The base closes a console from below and carries boards and battery. Datum: front middle at bench level; x right, y back, z up, mm.

- Upper shell: seam through y 0, z 33, rising 10° rearward; 275 × 200.8, R3 corners; inner step 1.2 inside its skin, 2 high.
- Shell's 2.9 tapping-screw bosses, tilted 20°, end at (±125, 38.6, 41.7), (−125, 153.3, 83.4), (125, 134.5, 76.5).
- Main board's plate at z 13.7 (x 13/107, y 61/140); port board at z 14.5 (±42, 162); port plate's ears at z 13.3 (±107, 181).
- Port plate: outer face y 190.2; screws (±106, z 27); sockets x ±98, z 12–37.
- Battery 88 × 52 × 15 at (−63.4, 100); door 124 × 60 × 2 at (−58, 100), screws ±56.
- Sounder Ø17 × 4 at (78, 42); feet Ø12 at (±108, 42/178).
- Console 1.5 kg, pressed with 10 N; workshop; 3,000 yearly.

So many seats at different heights on one floor call for a moulding, and 3,000 a year carries the mould. I choose ABS with 2.5 mm walls. The tub draws straight down with 2.5° of draft, and a rim above it widens to the seam. A tongue 1.8 mm high stands inside the shell's step with 0.15 mm of play, so the two skins stay in line.

The case screws are tilted 20° to the draw. Round wells along their axes would lock in the mould, so each well is a wedge that opens downward and still lets the driver in. The boards sit on cored bosses, and ribs 5 mm high stiffen the floor between them.

The battery bay opens from below, with a step that takes the door flush and bosses for two threaded inserts. The sockets need a 196 × 25 mm window in the rear wall; that takes one slide in the mould. Pads beside it seat the port plate, whose screws take the push of the plugs.

The model, in CadQuery:

```python
"""Base."""

import math
import cadquery as cq

SIDES = (-1, 1)


def sin(degrees):
    return math.sin(math.radians(degrees))


def cos(degrees):
    return math.cos(math.radians(degrees))


def tan(degrees):
    return math.tan(math.radians(degrees))


def about(middle, size):
    return middle - size / 2, middle + size / 2


def grown(span, by):
    return span[0] - by, span[1] + by


def mid(span):
    return (span[0] + span[1]) / 2


WIDTH = 275
SLOPE = 20
NOSE_Z = 42.5  # where face and front wall would meet, above the bench
NOSE_R = 13
FACE_L = 193
EDGE_R = 3
WALL = 2.5
THIN = 2  # thickness of the battery door, and wall of the screw wells
RIB_T = 1.5
ROOT_R, SEAT_R = 0.6, 0.25  # inside corners of the mouldings, and those in which another piece sits
SHELL_DRAFT = 2
SEAM_Z = 33  # seam of the shells at the front, above the bench
SEAM_SLOPE = 10
LAP, LAP_IN, LAP_PLAY = 1.8, 1.35, 0.15  # tongue of the base in the upper shell
GAP = 0.3  # play for the door and the sounder
FACE = cq.Location((0, 0, NOSE_Z), (1, 0, 0), SLOPE)
SEAM = cq.Location((0, 0, SEAM_Z), (1, 0, 0), SEAM_SLOPE)
SEAM_ON_FACE = FACE.inverse * SEAM
SEAM_L = (FACE_L + (NOSE_Z - SEAM_Z) * (sin(SLOPE) + cos(SLOPE) * tan(SHELL_DRAFT))) / (cos(SLOPE - SEAM_SLOPE) - sin(SLOPE - SEAM_SLOPE) * tan(SHELL_DRAFT))
BOSS_D, PILOT, CLEAR = 6.6, 2.3, 3.3  # for tapping screws 2.9
CASE_SCREWS = [(side * 125, y) for side, rear in zip(SIDES, (158, 138)) for y in (36, rear)]  # places on the console's sloping face, y up the slope
CASE_SEAT, CASE_WELL, CASE_WELL_DRAFT = -14, 7.5, (3.3, 0.5)  # inboard and outboard
SHEET_T = 1.2
FLOOR_Z = 3
TUB_W, TUB_Y, TUB_R, TUB_DRAFT = 262.5, (26, 192.5), 6, 2.5
RIM_H, RIM_IN, RIM_TUCK = 4.5, 3.2, 1
FOOT_D, FOOT_H = 12, 3.5
FEET = [(side * 108, y) for side in SIDES for y in (42, 178)]
VENTS = [((116, 126), about(y, 2)) for y in range(68, 124, 5)]  # in the floor beside the main board
SOUNDER_AT = (78, 42)
SOUNDER_D = 17
SOUNDER_Z, SOUNDER_LEDGE, SOUNDER_RING_H = FLOOR_Z + WALL + 1, 1, 2.5
SOUND_SLOTS = [(about(SOUNDER_AT[0], long), about(SOUNDER_AT[1] + y, 2.5)) for y, long in ((-4, 10), (0, 14), (4, 10))]
BATTERY_AT, BATTERY = (-58, 100), (88, 52, 15)  # six AA cells
BATTERY_BAY, BATTERY_SHIFT = (100, 53.2), -5.4
BAY_ROOF = FLOOR_Z + THIN + BATTERY[2] + 0.2
BAY_HOLE = about(BATTERY_AT[0] + BATTERY_BAY[0] / 2 - 4.8, 7.5), about(BATTERY_AT[1] + 19, 12)
DOOR, DOOR_SCREW_X = (124, 60), 56
BOARD_Z = 14.5
MAIN_BOARD = ((8, 112), (56, 145))
MAIN_SCREWS = [(x, y) for x in grown(MAIN_BOARD[0], -5) for y in grown(MAIN_BOARD[1], -5)]
SHIELD_T = 0.8
PORT_BOARD = ((-112, 112), (150, 188))
PORT_SCREWS = [(side * 42, 162) for side in SIDES]
PLATE_SCREWS = [(side * 107, 181) for side in SIDES]
RIBS_X, RIBS_Y, RIB_H = (-90, -42, 13, 60, 107), (61, 140, 162), 5
PORT_Y = 190.2
PORT_WINDOW = (196, (12, 37))
REAR_SCREWS, REAR_SEAT_D = [(side * 106, 27) for side in SIDES], 7  # they take the push of the plugs


def post(places, d, root, tip, draft=0.5):
    """Round bosses or cored holes along z that narrow from their root."""
    radii = (d / 2, d / 2 - abs(tip - root) * tan(draft))
    cone = cq.Solid.makeCone(*(radii if tip > root else radii[::-1]), abs(tip - root), cq.Vector(0, 0, min(root, tip)))
    return cq.Workplane().pushPoints(places).eachpoint(lambda place: cone.moved(place))


def pad(x, y, root, tip, r, draft=1, tip_r=0):
    """A rounded pad or pocket along z that narrows from its root."""
    outline = cq.Sketch().rect(x[1] - x[0], y[1] - y[0]).vertices().fillet(r)
    shape = cq.Workplane().placeSketch(outline).extrude(abs(tip - root), taper=draft)
    if tip_r:
        shape = shape.faces(">Z").edges().fillet(tip_r)
    if tip < root:
        shape = shape.rotate((0, 0, 0), (1, 0, 0), 180)
    return shape.translate((mid(x), mid(y), root))


def screw_bosses(body, places, root, tip):
    """Bosses for tapping screws, cored down to the wall, with a lead-in."""
    way = math.copysign(1, tip - root)
    return (
        body.union(post(places, BOSS_D, root - way / 2, tip, 0.75))
        .cut(post(places, PILOT, tip, root))
        .cut(post(places, PILOT + 0.7, tip, tip - way, 25))
    )


def above(place, height):
    """A block that takes away all that lies higher than this above a sloping plane."""
    return cq.Workplane(cq.Plane(place)).workplane(offset=height).rect(3 * WIDTH, 3 * WIDTH).extrude(WIDTH)


def on_face(at, z):
    """The place of a point given on the sloping face."""
    return (FACE * cq.Location((*at, z))).toTuple()[0]


def inside_corners(body):
    """The edges at which two faces of a part meet in a hollow corner."""
    meetings = {}
    for face in body.faces().vals():
        for edge in face.Edges():
            meetings.setdefault(edge.hashCode(), (edge, []))[1].append(face)
    hollow = []
    for edge, faces in meetings.values():
        if edge.Length() <= 0.01:
            continue
        middle = edge.positionAt(0.5)
        normal, other = faces[0].normalAt(middle), faces[-1].normalAt(middle)
        # in a hollow corner, a step away from the second face stays on the first
        away = other - normal * normal.dot(other)
        if away.Length > 0.3:
            step = middle + away.normalized() * 0.01
            if faces[0].distance(cq.Vertex.makeVertex(*step.toTuple())) < 0.005:
                hollow.append(edge)
    return body.newObject(hollow)


def hood(inset):
    """The console's upper body, inset from its skin, running on below the seam."""
    low = -55 - inset
    nose = inset * (1 - sin(SLOPE)) / cos(SLOPE)
    half, lean, r = WIDTH / 2 - inset, 80 * tan(SHELL_DRAFT), max(EDGE_R - inset, 1)
    front, rear = (nose, -inset), (FACE_L - inset + inset * tan(SHELL_DRAFT), -inset)
    side = (
        cq.Sketch()
        .polygon([front, (nose + (low + inset) * tan(SLOPE), low), (FACE_L - inset - low * tan(SHELL_DRAFT), low), rear, front])
        .vertices(cq.selectors.NearestToPointSelector((*front, 0)))
        .fillet(NOSE_R - inset)
        .reset()
        .vertices(cq.selectors.NearestToPointSelector((*rear, 0)))
        .fillet(r)
    )
    across = (
        cq.Workplane(cq.Plane(SEAM_ON_FACE * cq.Location((0, 0, 0), (1, 0, 0), 90)))
        .workplane(offset=-2 * FACE_L)
        .polyline([(-half - lean, -80), (half + lean, -80), (half - lean, 80), (lean - half, 80)])
        .close()
        .extrude(4 * FACE_L)
    )
    return (
        cq.Workplane("YZ", origin=(-WIDTH, 0, 0))
        .placeSketch(side)
        .extrude(2 * WIDTH)
        .intersect(across)
        .edges()
        .filter(lambda e: abs(e.Center().x) > half / 2 and e.Center().z > low + 1)
        .fillet(r)
    )


def lap_band(inset, high):
    """The slice of the hood just above the seam."""
    seam = cq.Plane(SEAM_ON_FACE)
    layer = cq.Workplane(seam).workplane(offset=-0.5).rect(3 * WIDTH, 3 * WIDTH).extrude(high + 0.5)
    return (
        hood(inset)
        .intersect(layer)
        .faces(cq.selectors.DirectionMinMaxSelector(seam.zDir, True))
        .edges()
        .fillet(SEAT_R)
    )


def tub(inset, top):
    """The base's tub, inset from its skin, up to a height above the seam."""
    high = 80
    flare = (high - FLOOR_Z) * tan(TUB_DRAFT) - inset
    body = pad(about(0, TUB_W + 2 * flare), grown(TUB_Y, flare), high, FLOOR_Z + inset, TUB_R + flare, TUB_DRAFT, tip_r=max(EDGE_R - inset, 1))
    return body.cut(above(SEAM, top))


def screw_tower(at, wall, top, floor, reach=0):
    """A wedge-shaped well that draws straight down and lets a driver in square to the face; reach widens it toward the tub's side."""
    head_x, head_y, head_z = on_face(at, CASE_SEAT - WALL)
    half, high, out = CASE_WELL / 2 + wall, head_z + 6, math.copysign(1, head_x)
    flare, run, inboard, outboard = ((high - floor) * tan(angle) for angle in (1, SLOPE, *CASE_WELL_DRAFT))
    across = (
        cq.Workplane("XZ", origin=(0, FACE_L, 0))
        .polyline([(head_x + out * x, z) for x, z in ((-half - inboard, floor), (half + reach + outboard, floor), (half + reach, high), (-half, high))])
        .close()
        .extrude(2 * FACE_L)
    )
    return (
        cq.Workplane("YZ", origin=(-WIDTH, 0, 0))
        .polyline([(head_y - half - flare, floor), (head_y + half - 2.3 + run, floor), (head_y + half - 2.3, high), (head_y - half, high)])
        .close()
        .extrude(2 * WIDTH)
        .intersect(across)
        .edges()
        .filter(lambda e: floor + 1 < e.Center().z < high - 1)
        .fillet(1.5 + wall)
        .cut(above(FACE, top))
        .faces(">Z")
        .edges()
        .fillet(ROOT_R)
    )


def port_window(depth):
    """The opening in the rear wall, which narrows inward from so far behind the port plate."""
    flare = depth * tan(2)
    window = pad(about(0, PORT_WINDOW[0] + 2 * flare), grown(PORT_WINDOW[1], flare), -PORT_Y - depth, -PORT_Y, 2 + flare, 2)
    return window.rotate((0, 0, 0), (1, 0, 0), 90)


def rear_screw_holes(depth):
    """Two holes with sunk seats in the rear wall, from so far behind the port plate."""
    holes = post(REAR_SCREWS, REAR_SEAT_D + 2 * depth * tan(1), -PORT_Y - depth, -PORT_Y - WALL, 1)
    holes.add(post(REAR_SCREWS, CLEAR + 0.2, -PORT_Y - WALL, -PORT_Y, 1))
    return holes.rotate((0, 0, 0), (1, 0, 0), 90)


def rim_block(ends, r):
    """A block between two rounded outlines, each at its height from the seam and inset from the skin."""
    outlines = [
        cq.Sketch()
        .rect(WIDTH - 2 * inset, SEAM_L - 2 * inset)
        .vertices()
        .fillet(r)
        .moved(cq.Location((0, 0, z)) * SEAM * cq.Location((0, SEAM_L / 2, 0)))
        for z, inset in ends
    ]
    return cq.Workplane().placeSketch(*outlines).loft(ruled=True)


def base_rim():
    """The flange round the tub, with the tongue that stands in the upper shell."""
    underside = cq.selectors.DirectionMinMaxSelector(cq.Plane(SEAM).zDir, False)
    rim = rim_block(((0, 0), (-RIM_H, RIM_TUCK)), EDGE_R).faces(underside).edges().fillet(RIM_TUCK)
    rim = rim.union(lap_band(LAP_IN, LAP).val().moved(FACE))
    rim = inside_corners(rim).fillet(LAP_PLAY)
    rim = rim.cut(rim_block(((LAP + 0.2, RIM_IN - 0.1), (WALL - RIM_H, RIM_IN)), 1.5))
    return inside_corners(rim).fillet(ROOT_R)


bx, by = BATTERY_AT
inside, door_z, shelf = FLOOR_Z + WALL, FLOOR_Z + THIN, (WALL - RIM_H) * cos(SEAM_SLOPE)
bay, roof = (about(bx, BATTERY_BAY[0]), about(by, BATTERY_BAY[1])), BAY_ROOF
rebate = about(bx, DOOR[0] + 2 * GAP), about(by, DOOR[1] + 2 * GAP)
ring_top = SOUNDER_Z + SOUNDER_RING_H

base = tub(0, shelf).union(base_rim())
base = inside_corners(base).fillet(ROOT_R)
room = tub(WALL, 0)
for at in CASE_SCREWS:
    room = room.cut(screw_tower(at, THIN, CASE_SEAT, FLOOR_Z, 3 * WALL))
base = base.cut(room)

# battery bay, on the step of its door, with the inserts' bosses
base = (
    base.union(pad(grown(rebate[0], WALL), grown(rebate[1], WALL), door_z, door_z + WALL, 4, tip_r=0.8))
    .union(pad(grown(bay[0], WALL), grown(bay[1], WALL), door_z, roof + WALL, 4, tip_r=ROOT_R + WALL))
    .union(pad(about(bx, 2 * DOOR_SCREW_X + 8.5), about(by, 8.5), door_z, door_z + 7.5, 4))
)
base = inside_corners(base).fillet(1)

# floor ribs and board bosses
for y in RIBS_Y:
    base = base.union(pad(PORT_BOARD[0] if y == RIBS_Y[-1] else about(0, TUB_W - WALL), about(y, RIB_T), inside - 0.5, inside + RIB_H, 0.5))
for x in RIBS_X:
    base = base.union(pad(about(x, RIB_T), (TUB_Y[0] + WALL / 2, RIBS_Y[-1] + 0.5), inside - 0.5, inside + RIB_H, 0.5))
for places, sheet in ((MAIN_SCREWS, SHIELD_T), (PORT_SCREWS, 0), (PLATE_SCREWS, SHEET_T)):
    base = screw_bosses(base, places, inside, BOARD_Z - sheet)

# ring for the sounder, round the room before its port
base = base.union(post([SOUNDER_AT], SOUNDER_D + GAP + 2 * RIB_T, inside - 0.5, ring_top))
base = base.cut(post([SOUNDER_AT], SOUNDER_D - 2 * SOUNDER_LEDGE, ring_top, inside))

# from below: door rebate, bay with stops for the pack
base = base.cut(pad(*rebate, FLOOR_Z, door_z, 3, tip_r=SEAT_R))
base = base.cut(pad(*bay, door_z, roof, 1.5, tip_r=0.8))
for side in SIDES:
    base = base.union(pad(about(bx + BATTERY_SHIFT + BATTERY[0] / 2 + 1.5, 1.8), about(by + side * (BATTERY_BAY[1] / 2 - 3.5), 11), roof, door_z + 1, 0.6))
base = inside_corners(base).fillet(ROOT_R)

# vents, the sounder's slots and seat, lead hole, insert holes, wells of the case screws, feet
slots = cq.Workplane()
for slot in VENTS + SOUND_SLOTS:
    slots.add(pad(*slot, FLOOR_Z, inside, 0.6))
base = base.cut(slots)
base = base.cut(post([SOUNDER_AT], SOUNDER_D + GAP, ring_top, SOUNDER_Z, 1))
base = base.cut(pad(*BAY_HOLE, roof - 1, roof + WALL, 1.5))
base = base.cut(cq.Workplane(origin=(bx, by, door_z)).rarray(2 * DOOR_SCREW_X, 1, 2, 1).circle(4 / 2).extrude(5.5))
screw_slot = cq.Workplane(origin=(0, 0, -WALL)).slot2D(1 + CLEAR, CLEAR, 90).extrude(2 * WALL)
for at in CASE_SCREWS:
    base = (
        base.union(screw_tower(at, THIN, CASE_SEAT, SEAM_Z))
        .cut(screw_tower(at, 0, CASE_SEAT - WALL, FLOOR_Z - 1))
        .cut(screw_slot.translate(on_face(at, CASE_SEAT - WALL / 2)))
    )
base = base.cut(post(FEET, FOOT_D + 0.5, FLOOR_Z, FOOT_H, 3))

# port window, and the pads against which the port plate is screwed
for x, z in REAR_SCREWS:
    base = base.union(pad(about(x, REAR_SEAT_D), (PORT_Y - 0.05, PORT_Y + THIN), inside, z + REAR_SEAT_D / 2, 0.5, 0.25))
base = base.cut(port_window(6)).cut(rear_screw_holes(6))

result = base
```
